Carries the computer, power bank and battery plug at the back of an indoor robot. Heights are from the floor, x from the middle, depth from the rear rail's back face.

- Rail: 40 x 40, corners R4, slot 8, height 253 to 293. Posts below it leave 205 clear, and a 4 mm lead must pass beside one.
- Computer case: x -17 to 105, underside level with the rail's top, reaching 61 back. M3 threads at x -12 and 100, depths 17 and 54.
- Power bank: 160 x 22 x 76, 0.36 kg, foot at height 209. Its tray has M3 threads at x ±60, height 204.5. A 20 mm strap holds it at height 238.
- Battery plug: body 21 x 10 at x -55, height 183, M3 threads 32 apart. The pack plugs in from behind.
- Leads of the battery and a brake resistor pass from front to rear below all this, up to height 160.
- 100 N down on the computer.
- Ten a year.

An upright face and a level shelf can be one sheet with one bend, so I cut it from 3 mm 5052 by laser, bend it at 4 mm inside radius and paint it.

The shelf lies flush with the rail's top, and the case stands level on both. With 100 N at its rear edge, the stress is 100 x 61 / (122 x 3² / 6) = 33 MPa.

Two 5.5 mm holes, 178 apart, take screws into the rail's slot. The panel levers on the lower end of the rail's flat face, 16 mm below them: 100 x 61 / 16 = 380 N for both.

Between the posts the panel is 194 mm wide, which leaves 5.5 mm a side for the lead. Only above height 255, clear of the posts, does it widen to carry the shelf. Its lower edge at 169 lets the leads pass beneath.

Two slots of 22 x 3 take the strap. The plug's opening has 0.3 mm play all round. A 110 x 36 window lies behind the power bank.

CAD program (CadQuery, mm):

```python
"""Rear panel. y = 0 lies on the rail's rear face, and z = 0 on the floor."""

import math

import cadquery as cq

PROFILE = 40
HALF = PROFILE / 2
FRAME_L = 325
POST_L = 105
TYRE_D = 170
AXLE_Z = TYRE_D / 2
AXLE_DROP = 23  # axle below the frame
Z_UNDER = AXLE_Z + AXLE_DROP
Z_SILL = Z_UNDER + PROFILE
Z_SOFFIT = Z_SILL + POST_L
Z_UPPER = Z_SOFFIT + HALF
Z_DECK = Z_SOFFIT + PROFILE
CLEAR = {2.5: 2.9, 3: 3.4, 4: 4.5, 5: 5.5, 6: 6.6, 8: 9}  # clearance holes, ISO 273 medium
EDGE_SLOT = (22, 3)
STRAP_SLOT = EDGE_SLOT
PANEL_W, PANEL_T, PANEL_R, PANEL_SCREWS, PANEL_LOW, PANEL_TOP = 194, 3, 5, 178, 169, 284
PANEL_BEND, PANEL_ARM = 4, 255  # its top is bent back as a shelf under the computer, level with the rail
PANEL_WINDOW, PANEL_WINDOW_Z = (110, 36), 234  # behind the power bank
BANK, BANK_Z = (160, 22, 76), 247
BANK_STRAP_Z = 238
TRAY_T = 9
TRAY_SCREWS = 120
XT_X = -55
XT_Z = 183
XT_SCREWS = 32
XT_PLAY = 0.3
XT_BODY = (21, 10)
CASE = (122, 88, 46)
CASE_R = 3
CASE_AT = (44, 342)
CASE_SCREWS = [(x, y) for x in (-56, 56) for y in (0, 37)]

SHELF_FROM, SHELF_TO = (CASE_AT[0] + s * CASE[0] / 2 for s in (-1, 1))
SHELF_BEND = PANEL_T + PANEL_BEND  # how far the bend reaches, down and back
Z_BANK_FOOT = BANK_Z - BANK[2] / 2
PANEL_HOLES = [
    (x + s * apart / 2, z, CLEAR[thread]) for s in (-1, 1)
    for x, apart, z, thread in ((0, PANEL_SCREWS, Z_UPPER, 5), (0, TRAY_SCREWS, Z_BANK_FOOT - TRAY_T / 2, 3), (XT_X, XT_SCREWS, XT_Z, 3))
]


def window(x, z, width, height, radius):
    """A cutter for a rounded opening in the upright part."""
    return cq.Workplane("XZ", origin=(x, 0, z)).rect(width, height).extrude(-PANEL_T).edges("|Y").fillet(radius)


def panel_face():
    """The upright part of the rear panel, by its heights above the floor."""
    edge, bend = PANEL_W / 2, Z_DECK - SHELF_BEND
    arm = cq.selectors.BoxSelector((edge - 1, 0, PANEL_ARM - 1), (SHELF_TO + 1, PANEL_T, PANEL_ARM + 1))
    notch = cq.selectors.NearestToPointSelector((SHELF_FROM, PANEL_T / 2, PANEL_TOP))
    face = (
        cq.Workplane("XZ")
        .polyline([
            (-edge, PANEL_LOW), (edge, PANEL_LOW), (edge, PANEL_ARM), (SHELF_TO, PANEL_ARM), (SHELF_TO, bend),
            (SHELF_FROM, bend), (SHELF_FROM, PANEL_TOP), (-edge, PANEL_TOP),
        ])
        .close()
        .extrude(-PANEL_T)
        .edges("|Y").edges("<X or <Z").fillet(PANEL_R)
        .edges("|Y").edges(arm).fillet(PANEL_T)
        .edges("|Y").edges(notch).fillet(1)
    )
    for x, z, d in PANEL_HOLES:
        face = face.moveTo(x, z).circle(d / 2).cutBlind(-PANEL_T)
    strap_x = (BANK[0] + STRAP_SLOT[1] - 1) / 2
    return (
        face
        .pushPoints([(-strap_x, BANK_STRAP_Z), (strap_x, BANK_STRAP_Z)])
        .slot2D(*STRAP_SLOT, angle=90)
        .cutBlind(-PANEL_T)
        .cut(window(0, PANEL_WINDOW_Z, *PANEL_WINDOW, 2 * PANEL_R))
        .cut(window(XT_X, XT_Z, *[size + 2 * XT_PLAY for size in XT_BODY], 1.5))
    )


def panel_bend():
    """The quarter turn between the upright part and the shelf."""
    y, z = SHELF_BEND, Z_DECK - SHELF_BEND
    k = math.sqrt(0.5)
    return (
        cq.Workplane("YZ", origin=(SHELF_FROM, 0, 0))
        .moveTo(0, z)
        .threePointArc((y - k * SHELF_BEND, z + k * SHELF_BEND), (y, Z_DECK))
        .lineTo(y, z + PANEL_BEND)
        .threePointArc((y - k * PANEL_BEND, z + k * PANEL_BEND), (PANEL_T, z))
        .close()
        .extrude(CASE[0])
    )


def panel_shelf():
    """The level part, by its distances behind the rail."""
    rear = CASE_AT[1] + CASE[1] / 2 - FRAME_L
    return (
        cq.Workplane("XY", origin=(0, 0, Z_DECK))
        .moveTo(SHELF_FROM, SHELF_BEND)
        .rect(CASE[0], rear - SHELF_BEND, centered=False)
        .extrude(-PANEL_T)
        .edges("|Z and >Y").fillet(CASE_R)
        .pushPoints([(CASE_AT[0] + x, CASE_AT[1] - FRAME_L + y) for x, y in CASE_SCREWS])
        .circle(CLEAR[3] / 2)
        .cutBlind(-PANEL_T)
    )


result = panel_face().union(panel_bend()).union(panel_shelf())
```
